- Heated tube in which a 24.85 mm screw melts plastic and pushes it to a nozzle.
- Datum: its rear end face, 0.
- Rear neighbour: a feed block with a 25 mm bore, a ground recess 36 mm across and 9 mm deep, then an M48 x 2 internal thread up to its end face at 34.
- Front neighbour: a nozzle head with an M40 x 2 external thread, 16 mm long; its rear face sits at 300, its shoulder at 320.5.
- Three band heaters, 60 mm bore and 70 mm long, start at 44, 132 and 220.
- An M6 temperature probe and an M4 thermal cut-out sit in each gap between heaters.
- Melt at up to 300 bar and about 250 °C; pellets wear the bore.
- The shop hardens and grinds, but can't nitride.
- 12 a year.

The heaters fix the outside at 60 mm and the screw fixes the bore: 25 mm leaves 0.075 mm of gap all round. I turn the barrel from 42CrMo4, then induction-harden the bore against wear and grind it.

A thread alone would not line up two bores, so a 36 mm ground pilot ahead of the M48 thread centres the barrel on the feed block. Its 5.5 mm wall is the thinnest: at 300 bar it would see 30 x (36² + 25²) / (36² − 25²) = 86 MPa, which this steel carries easily.

The front end, 320 mm from the rear, has the M40 thread with a 4 mm relief at its inner end. Probe and cut-out holes lie at 123 and 211, midway between heaters. The probe holes are drilled 12 mm deep, so 5.5 mm of wall remains between them and the melt. An 8 mm blind hole at 295 takes a pin spanner.

The model, in FreeCAD:

```python
"""Barrel. z runs toward the nozzle, and the rear end face, the brief's 0, lies at z = 208; as installed, y points up and x to the back of the machine."""

import FreeCAD as App
import Part
from FreeCAD import Vector

BORE_D = 25
FEED_END = 242
BARREL_X = (208, 528)
BARREL_D = 60
PROBE_X = (331, 419)
SPANNER_X = 503
BARREL_PILOT = (36, 9)
PITCH = {3: 0.5, 4: 0.7, 5: 0.8, 6: 1, 8: 1.25, 10: 1.5, 12: 1.75, 16: 2}
RIGHT = Vector(1, 0, 0)
LEFT = Vector(-1, 0, 0)
BACK = Vector(0, 1, 0)


def holes(shape, points, way, d, depth):
    for p in points:
        # start 1 mm outside the surface for a clean cut
        shape = shape.cut(Part.makeCylinder(d / 2, depth + 1, Vector(*p) - way, way))
    return shape


def tapped(shape, points, way, d, depth):
    """Blind tapped holes, drilled three pitches deeper than the thread."""
    shape = holes(shape, points, way, d, depth)
    return holes(shape, points, way, round(d - PITCH[d] + 0.01, 1), depth + 3 * PITCH[d])


def turned(outside, inside, chamfer=0.5):
    """Revolves steps (d, from, to) about z, and breaks the square outer corners."""
    def run(steps):
        return [Vector(d / 2, 0, z) for d, start, end in steps for z in (start, end)]

    points = run(outside) + run(inside)[::-1]
    corners = []
    for a, p, b in zip(points[-1:] + points, points, points[1:] + points[:1]):
        u, v = p - a, b - p
        if u.cross(v).y < 0 and min(u.Length, v.Length) > 2.4 * chamfer:
            corners += [p - Vector(u).normalize() * chamfer, p + Vector(v).normalize() * chamfer]
        else:
            corners.append(p)
    profile = Part.Face(Part.makePolygon(corners + corners[:1]))
    return profile.revolve(Vector(0, 0, 0), Vector(0, 0, 1), 360)


BARREL_THREAD = 48
HEAD_THREAD = 40
RELIEF = 4
HEAD_X = BARREL_X[1] - 20
PILOT_END = BARREL_X[0] + BARREL_PILOT[1]
BARREL_SEATS = [(BARREL_PILOT[0] - 0.02, BARREL_X[0], PILOT_END + 0.5), (BORE_D, BARREL_X[0], HEAD_X)]  # ground: the pilot centres the bore on the feed section's

barrel = turned(
    [BARREL_SEATS[0], (BARREL_THREAD, BARREL_SEATS[0][2], FEED_END - RELIEF), (BARREL_THREAD - 3, FEED_END - RELIEF, FEED_END + 0.5), (BARREL_D, FEED_END + 0.5, BARREL_X[1])],
    [BARREL_SEATS[1], (HEAD_THREAD + 0.4, HEAD_X, HEAD_X + RELIEF), (HEAD_THREAD, HEAD_X + RELIEF, BARREL_X[1])])
# These holes are marked out with the barrel screwed tight into the feed block, so that the probes point down and the cut-outs to the back of the machine
barrel = tapped(barrel, [(0, -BARREL_D / 2, x) for x in PROBE_X], BACK, 6, 9)
barrel = tapped(barrel, [(BARREL_D / 2, 0, x) for x in PROBE_X], LEFT, 4, 7)  # a thermal cut-out in each gap between heaters
barrel = holes(barrel, [(-BARREL_D / 2, 0, SPANNER_X)], RIGHT, 8, 8)  # for a pin spanner

result = barrel
Part.show(result)
```
